- Needed: the right half of a tow tractor's front bumper, 100 a year. It must be replaceable after a crash.
- Datum: x from the centreline to the driver's right, y rearward from the front plane, z from the ground.
- Side plate: inner face at x 376, with two M8 screws coming from outside at y 510, z 140 and 210.
- Sensor guard: lies on the front plane, with two M8 screws from ahead at x 122, z 175 and 220. Its ribs reach out to x 52.
- A strut, x 162 to 170, meets the back of the front face at z 220 to 275 and takes push to the chassis.
- Steered tyres sweep a 243 radius about x 0, y 270.
- The nose above slants from x 165, y 0 to x 381, y 145.
- Load: 3,400 N, the tractor's peak push, anywhere on the front face.

The bumper must reach from the guard round the corner to the side plate, clear of the tyres. One 8 mm S355MC blank, laser cut and bent twice, does it without a welded corner where knocks land.

The face is 125 mm high, from z 150 to 275. The worst push is at its inner end, x 60, which overhangs the strut by 102 mm: 3,400 × 102 = 347 N m on 1,333 mm³, or 260 MPa. That is 11% over the 235 MPa yield of S235, so in S235 the tractor's own push can bend the bumper. The blank is therefore S355MC, which yields at 355 MPa: the tractor's worst push takes it to 260 / 355 = 73% of that, with 27% in hand. It takes the same bends. A crash at speed will bend it.

The flank runs back to y 538 inside the side plate. It is up to 197 mm high near the corner and 130 mm at the screws. Two openings are cut in it.

All four M8 holes are tapped in the 8 mm plate, so the screws go in from outside and no nut has to be held behind. The inside bend radius is 10 mm. Powder coated after its strut is welded on.

The part in FreeCAD (millimetres):

```python
"""Right bumper, bent from 8 mm S355MC. Here x runs to the driver's left, so the part lies at negative x; the front plane is at y -1250, and z is from the ground."""

import math
import FreeCAD as App
import Part
from FreeCAD import Vector

UP = Vector(0, 0, 1)
LEFT = Vector(1, 0, 0)
AHEAD = Vector(0, -1, 0)
PLATE = 5
HEAVY = 8
BEND = {8: 10}
HALF_WIDTH = 381
INSIDE = HALF_WIDTH - PLATE
SILL_Z = 100
NOSE_Y = -1250
NOSE_HALF = 165
BUMPER_REAR, BUMPER_STEP, BUMPER_CORNER, BUMPER_END = -712, -768, -1135, 60
BUMPER_BOTTOM, BUMPER_TOP, BUMPER_RAIL, BUMPER_LAP = 150, 275, 335, 240


def shifted(points, by):
    """A chain of straight lines moved to its left."""
    normals = [UP.cross(b - a).normalize() for a, b in zip(points, points[1:])]
    return [p + (m + n) * (by / (1 + m.dot(n))) for p, m, n in zip(points, normals[:1] + normals, normals + normals[-1:])]


def outline(corners):
    """A polygon; a corner (point, r) is rounded."""
    points, bends = [p for p, r in corners], []
    for (here, r), before, after in zip(corners, points[-1:] + points, points[1:] + points[:1]):
        if r:
            u, v = (before - here).normalize(), (after - here).normalize()
            half = u.getAngle(v) / 2
            middle = (u + v).normalize()
            bends.append((here + u * (r / math.tan(half)), here + middle * (r / math.sin(half) - r), here + v * (r / math.tan(half))))
        else:
            bends.append((here,))
    edges = []
    for a, b in zip(bends, bends[1:] + bends[:1]):
        if len(a) == 3:
            edges.append(Part.Arc(*a).toShape())
        if (a[-1] - b[0]).Length > 1e-6:
            edges.append(Part.LineSegment(a[-1], b[0]).toShape())
    return Part.Face(Part.Wire(edges))


def folded(points, t):
    """The section of a sheet bent to the left: one face follows the points, and the metal lies to their left."""
    inner = len(points) - 2
    near = [0] + [BEND[t] + t] * inner + [0]
    far = [0] + [BEND[t]] * inner + [0]
    return outline(list(zip(points, near)) + list(zip(shifted(points, t), far))[::-1])


def side_view(x, *corners):
    """An outline across x, from corners (y, z, r)."""
    return outline([(Vector(x, y, z), r) for y, z, r in corners])


def holes(places, way, d, depth):
    return [Part.makeCylinder(d / 2, depth, p, way * -1) for p in places]


BUMPER_SCREWS = [Vector(HALF_WIDTH, (BUMPER_REAR + BUMPER_STEP) / 2, z) for z in (140, 210)]
GUARD_BOLTS = [Vector(122, NOSE_Y - PLATE, z) for z in (175, 220)]


def make_left_bumper():
    straight = BUMPER_CORNER + 20
    chain = [(BUMPER_END, NOSE_Y), (NOSE_HALF + 15, NOSE_Y), (INSIDE, BUMPER_CORNER), (INSIDE, straight)]
    front = folded([Vector(x, y, BUMPER_BOTTOM) for x, y in chain], HEAVY).extrude(UP * (BUMPER_TOP - BUMPER_BOTTOM))

    x = INSIDE - HEAVY
    side = side_view(x, (BUMPER_REAR, SILL_Z + 10, 4), (BUMPER_STEP, SILL_Z + 10, 0), (straight, BUMPER_BOTTOM, 0), (straight, BUMPER_RAIL, 6), (-1015, BUMPER_RAIL, 0), (-930, 316, 0), (-800, BUMPER_LAP, 0), (BUMPER_REAR, BUMPER_LAP, 4))
    u0, u1, v0, v1 = straight + 22, -1030, BUMPER_TOP + 8, BUMPER_RAIL - 14
    windows = [
        side_view(x, (-880, 255, 4), (-990, 262, 4), (-940, 296, 4)),
        side_view(x, (u0, v0, 4), (u1, v0, 4), (u1, v1, 4), (u0, v1, 4)),
    ]
    side = side.extrude(LEFT * HEAVY)

    bumper = front.fuse(side).removeSplitter()
    cuts = [w.extrude(LEFT * HEAVY) for w in windows]
    cuts += holes(BUMPER_SCREWS, LEFT, 8, 15)
    cuts += holes(GUARD_BOLTS, AHEAD, 8, 15)
    return bumper.cut(cuts)


piece = make_left_bumper()

result = piece.mirror(Vector(0, 0, 0), LEFT)
Part.show(result)
```
